Two of these supports, facing each other across a round water tank, steady it while the chiller rolls over door sills; each machine takes two, so 800 are made a year. From the tank's axis and the deck, the tank's soft foam jacket has a radius of 220 mm, a 2 mm tape runs round it up to 28 mm high, a rim of 246 mm radius overhangs from 542 mm up, two plastic ties, 7.5 × 1.5 mm, go round the tank at 170 and 462 mm and hold both supports to it, and each support has two M6 nuts in the deck at 258 mm, 17 mm to either side of its centre line. The full tank weighs about 65 kg with its centre 250 mm up, stands on the deck by itself, and is kept from sliding by separate stops.

The tank would tip by itself only at a jolt of about 210 / 250 = 0.84 g, so the uprights steady it and carry no weight. I make them from 3 mm galvanised sheet, laser cut and bent.

Each is a channel 58 mm wide, open toward the tank. Its flanges are 17.5 mm deep, so that both edges just touch the round jacket and keep the tank from rolling sideways off a flat face. At 500 mm high it ends 42 mm under the rim.

The ties pass through closed slots of 3 × 12 mm in both flanges, so they can't slip down or off. Notches 2.5 mm deep at the bottom clear the tape.

The foot points outward, because the jacket leaves no room inside. Between the bend reliefs its neck is 46 mm wide. This neck is stiff sideways but bends easily outward, which I accept because the tank stands by itself.

The model, in CadQuery:

```python
"""Tank upright. A channel whose edges bear on the tank's jacket, with closed slots for the ties.

x = 0 is its web's outer face, 236 from the tank's axis, which lies toward -x; z = 0 is the deck, but TANK_TIES count from the floor.
"""

import math
import cadquery as cq

CLEAR_M6 = 7
STAND_T = 3
CASTOR_H, BASE_H = 105, 45
DECK = CASTOR_H + BASE_H
FOAM = 10
TANK_R = 210
JACKET_R = TANK_R + FOAM
UPRIGHT_R = 236
UPRIGHT_W = 58
TANK_TIES = (320, 612)
UPRIGHT_H, UPRIGHT_FOOT, UPRIGHT_HOLES = 500, (6, 36), [(22, -17), (22, 17)]
TIE_SLOT, TIE_SLOT_R, TAPE_NOTCH = (3, 12), JACKET_R + 2, (5, 60)


def block(xs, ys, zs):
    return cq.Workplane("XY", origin=(xs[0], ys[0], zs[0])).box(
        xs[1] - xs[0], ys[1] - ys[0], zs[1] - zs[0], centered=False
    )


half = UPRIGHT_W / 2
leg = UPRIGHT_R - math.sqrt(JACKET_R**2 - (half - STAND_T) ** 2)

inside = (
    block((-leg - 5, -STAND_T), (STAND_T - half, half - STAND_T), (0, UPRIGHT_H + 5))
    .edges("|Z and >X")
    .fillet(STAND_T)
)
channel = (
    block((-leg, 0), (-half, half), (3 * STAND_T, UPRIGHT_H))
    .edges("|Z and >X")
    .fillet(2 * STAND_T)
    .cut(inside)
)

foot = (
    cq.Workplane("XZ")
    .moveTo(-STAND_T, 3 * STAND_T)
    .lineTo(-STAND_T, 2 * STAND_T)
    .tangentArcPoint((STAND_T, 0), relative=False)
    .lineTo(UPRIGHT_FOOT[1], 0)
    .lineTo(UPRIGHT_FOOT[1], STAND_T)
    .lineTo(STAND_T, STAND_T)
    .tangentArcPoint((0, 2 * STAND_T), relative=False)
    .lineTo(0, 3 * STAND_T)
    .close()
    .extrude(half - 2 * STAND_T, both=True)
    .union(block(UPRIGHT_FOOT, (-half, half), (0, STAND_T)))
)

bolts = cq.Workplane("XY", origin=(0, 0, -5)).pushPoints(UPRIGHT_HOLES).circle(CLEAR_M6 / 2).extrude(10)

slots = (
    cq.Sketch()
    .push([(TIE_SLOT_R + TIE_SLOT[0] / 2 - UPRIGHT_R, z - DECK) for z in TANK_TIES])
    .rect(*TIE_SLOT)
    .reset()
    .vertices()
    .fillet(1)
)
ties = cq.Workplane("XZ").placeSketch(slots).extrude(half, both=True)
notch = cq.Workplane("XZ").center(-leg, 0).rect(*TAPE_NOTCH).extrude(half, both=True)

result = channel.union(foot).cut(bolts).cut(ties).cut(notch)
```
